One half of a robot's head pivot, through which the cables also pass. z runs along the pivot, y points up.

- At z = 52 it meets the other half: socket 60 x 6 mm, M16 thread on the axis, 8 mm locating pin standing out 9 mm at radius 18.6, 240 degrees.
- Taper roller bearing, bore 80, z = 116 to 142.25, preloaded toward smaller z through 1 mm of shims.
- Shaft seal for 100 mm, z = 143 to 155.
- Head casting: 100 mm bore, z = 190 to 290, without play.
- Load: 60 kN across the bearing, reversing.
- Two cables (16 and 9 mm), an 8 mm vacuum tube and a 5 mm earth lead enter between z = 64 and 112, from 8 to 53 degrees below +x as the lift moves. The cables and the tube leave upward at z = 250.
- The earth lead ends on an M6 screw inside.
- A 92 mm cover closes the far end: four M5 on a 74 mm circle.
- 150 a year.

The pin must be a bearing seat and a cable duct at once, so it is a thick tube of C45: turned, milled open on two sides, ground at its seats and nickel plated.

- **Bore 50 mm** for the cables. Where the pin enters the casting, 60 kN x 61 mm bends a 100/50 tube (92,000 mm3) with 40 N/mm2, which C45 endures.
- **Seats:** 100.04 mm in the casting and 80.02 mm in the bearing, both tight, so the head has no play. The shoulder at z = 143.25 presses on the shims.
- **Inner end:** a 59.96 mm spigot centres the halves. The web that it belongs to is 17.5 mm thick and takes the M16 screw, the locating pin's hole and the earth thread.
- **Side opening:** a corner is milled out between z = 64 and 112, open toward +x and downward, so the cables enter freely through the whole lift.
- **Window:** 46 mm across, upward at z = 250.
- The end face has four M5 threads for the cover.

CAD program (build123d, mm):

```python
"""Cable pin. The far head pin: the harness runs through it and up into the swivel."""

import math
from typing import NamedTuple
from build123d import *

SWIVEL_Y = 250
STOCK = 3  # machining stock on castings
SLIP = 0.04  # clearance of pilots, off the shaft
FIRM = 0.02
SNUG = 0.04
CLOCK_PIN, BRACKET_DOWEL, SOLE_DOWEL, STOP_PIN, REST_PIN = 8, 12, 20, 16, 40  # hardened pins
PINS = {CLOCK_PIN: (20, 9), BRACKET_DOWEL: (40, 14), SOLE_DOWEL: (40, 18), STOP_PIN: (55, 21), REST_PIN: (110, 65)}  # length, and how far each stands out
SHIM = 1  # DIN 988 packs, chosen at assembly to preload the taper rollers
PITCH = {4: 0.7, 5: 0.8, 6: 1, 8: 1.25, 10: 1.5, 12: 1.75, 16: 2}
CLEAR = {4: 4.5, 5: 5.5, 6: 6.6, 8: 9, 10: 11, 12: 13.5, 16: 17.5}
UP, DOWN = (0, 0, 1), (0, 0, -1)


def polar(radius, angle, x=0, y=0):
    return x + radius * math.cos(math.radians(angle)), y + radius * math.sin(math.radians(angle))


def bolt_circle(d, count, x=0, y=0, start=None):
    return [polar(d / 2, (180 / count if start is None else start) + 360 * k / count, x, y) for k in range(count)]


def at(points, z):
    return [(x, y, z) for x, y in points]


def oblong(x0, x1, y0, y1, r):
    return [(x0 + r, y0 + r, r), (x1 - r, y0 + r, r), (x1 - r, y1 - r, r), (x0 + r, y1 - r, r)]


def arcs(circles, inset=0):
    """Each arc of an outline: centre, signed radius, the angle at which it starts, and its sweep."""
    if len(circles) == 1:
        return [(*circles[0][:2], circles[0][2] - inset, 0, 360)]
    leave = [math.degrees(math.atan2(b[1] - a[1], b[0] - a[0]) - math.acos((a[2] - b[2]) / math.dist(a[:2], b[:2]))) for a, b in zip(circles, circles[1:] + circles[:1])]
    return [(x, y, r - inset, leave[k - 1], (leave[k] - leave[k - 1]) % math.copysign(360, r)) for k, (x, y, r) in enumerate(circles)]


def outline(circles, inset=0, z=0):
    if len(circles) == 1:
        return Face(Wire.make_circle(circles[0][2] - inset, Plane((*circles[0][:2], z))))
    bows = [[(*polar(r, start + sweep * t, x, y), z) for t in (0, 0.5, 1)] for x, y, r, start, sweep in arcs(circles, inset)]
    return Face(Wire([edge for bow, after in zip(bows, bows[1:] + bows[:1]) for edge in (Edge.make_three_point_arc(*bow), Edge.make_line(bow[2], after[0]))]))


def turned(*points):
    """A round piece from its half section (r, z)."""
    with BuildPart() as part:
        with BuildSketch(Plane.XZ):
            with BuildLine():
                Polyline(*points, close=True)
            make_face()
        revolve(axis=Axis.Z)
    return part.part


class Holes(NamedTuple):
    """Like holes; way points out of the metal. kind: drilled, tapped, reamed, flat (a spot face or counterbore) or countersunk."""
    mouths: list
    way: tuple
    d: float
    depth: float
    kind: str = "drilled"
    pitch: float = 0


class Seat(NamedTuple):
    """A bored seat or recess; cored is its diameter as cast, and lead its chamfer."""
    mouth: tuple
    way: tuple
    d: float
    depth: float
    cored: float = 0
    lead: float = 0


def tapped(mouths, way, d, depth, pitch=None):
    return Holes(mouths, way, d, depth, "tapped", pitch or PITCH[d])


def cover_holes(points, z, way, depth=10):
    return tapped(at(points, z), way, 5, depth)


def pin_holes(mouths, way, d):
    return Holes(mouths, way, d, PINS[d][1] + 2, "reamed")


def machine(*features):
    """Cuts holes and seats from the piece being built."""
    for cut in features:
        r = cut.d / 2
        if isinstance(cut, Seat):
            mouth = [(r + cut.lead, STOCK + 1), (r + cut.lead, 0), (r, -cut.lead)] if cut.lead else [(r, STOCK + 1)]
            section, mouths = [(0, STOCK + 1), *mouth, (r, -cut.depth), (0, -cut.depth)], [cut.mouth]
        else:
            core, foot = r - cut.pitch / 2, -cut.depth - 3 * cut.pitch
            mouth = [(cut.pitch / 2, 1), (cut.pitch / 2, 0), (r, r - cut.pitch / 2)] if cut.kind == "countersunk" else [(r, 1)]
            end = [(core, -cut.depth), (core, foot), (0, foot)] if cut.kind == "tapped" else [(0, -cut.depth)]
            section, mouths = [(0, 1), *mouth, (r, -cut.depth), *end], cut.mouths
        tool = turned(*section)
        with Locations(*[Location(Plane(mouth, z_dir=cut.way)) for mouth in mouths]):
            add(tool, mode=Mode.SUBTRACT)


class TaperRoller(NamedTuple):
    """A taper roller bearing, by its data sheet."""
    bore: float
    outside: float
    width: float
    cup_width: float
    cone_width: float
    cone_corner: float
    cup_corner: float
    roller: float
    count: int
    raceway: float  # degrees from the axis
    lean: float  # of the rollers
    apex: float  # where the cones meet
    reach: float  # from there to a roller's middle


LUG_BACK = 290
END_FRONT = 10
END_BACK = 156
HEAD_BEARING = TaperRoller(80, 140, 28.25, 22, 26, 2.5, 2, 14.1, 21, 15.996, 14.195, -202.961, 224.28)  # 30216
HEAD_SEAT_DEPTH = 42
HEAD_PIN, HEAD_PIN_BORE, PIN_NOSE, TIE = 100, 50, 79, 16
PIN_JOINT, PIN_SPIGOT, PIN_SPIGOT_LENGTH = END_FRONT + HEAD_SEAT_DEPTH, 60, 6
PIN_TIP = PIN_JOINT - PIN_SPIGOT_LENGTH + 0.5
PIN_WALL = PIN_JOINT + 12
PIN_HOLES_AT, PIN_EARTH_ANGLE = 18.6, 60  # the clocking pin stands opposite the earth screw
PIN_CLOCK = polar(PIN_HOLES_AT, PIN_EARTH_ANGLE + 180)
PIN_NOTCH, PIN_NOTCH_FLOOR = oblong(-6, 60, PIN_WALL, PIN_WALL + 48, 10), 16  # by which the harness enters at every height of the lift
PIN_COVER_SCREWS = bolt_circle(74, 4)
PIN_COVER_Z = LUG_BACK + 2
CABLE_PIN_CUTS = {"cover threads": cover_holes(PIN_COVER_SCREWS, PIN_COVER_Z, UP), "clock": pin_holes(at([PIN_CLOCK], PIN_TIP), DOWN, CLOCK_PIN),
                  "earth": tapped(at([polar(PIN_HOLES_AT, PIN_EARTH_ANGLE)], PIN_TIP), DOWN, 6, PIN_WALL - PIN_TIP + 2)}
PIN_WINDOW = Seat((0, HEAD_PIN / 2, SWIVEL_Y), (0, 1, 0), 46, HEAD_PIN / 2 - 8)


def cable_pin_section():
    r, journal, nose, spigot, bore, hole = (HEAD_PIN + SNUG) / 2, (HEAD_BEARING.bore + FIRM) / 2, PIN_NOSE / 2, (PIN_SPIGOT - SLIP) / 2, HEAD_PIN_BORE / 2, CLEAR[TIE] / 2
    start = END_BACK - HEAD_SEAT_DEPTH
    shoulder = start + HEAD_BEARING.width + SHIM
    return [(bore, PIN_COVER_Z), (r - 1, PIN_COVER_Z), (r, PIN_COVER_Z - 1), (r, shoulder + 1.5), (r - 1, shoulder), (journal, shoulder), (journal, start + 1), (nose, start), (nose, PIN_JOINT + 1), (nose - 1, PIN_JOINT),
            (spigot, PIN_JOINT), (spigot, PIN_TIP + 1), (spigot - 1, PIN_TIP), (hole, PIN_TIP), (hole, PIN_WALL), (bore, PIN_WALL)]


with BuildPart() as pin:
    add(turned(*cable_pin_section()))
    extrude(Plane.XZ.offset(-PIN_NOTCH_FLOOR) * outline(PIN_NOTCH), amount=HEAD_PIN, dir=(0, -1, 0), mode=Mode.SUBTRACT)
    machine(*CABLE_PIN_CUTS.values(), PIN_WINDOW)

result = pin.part
```
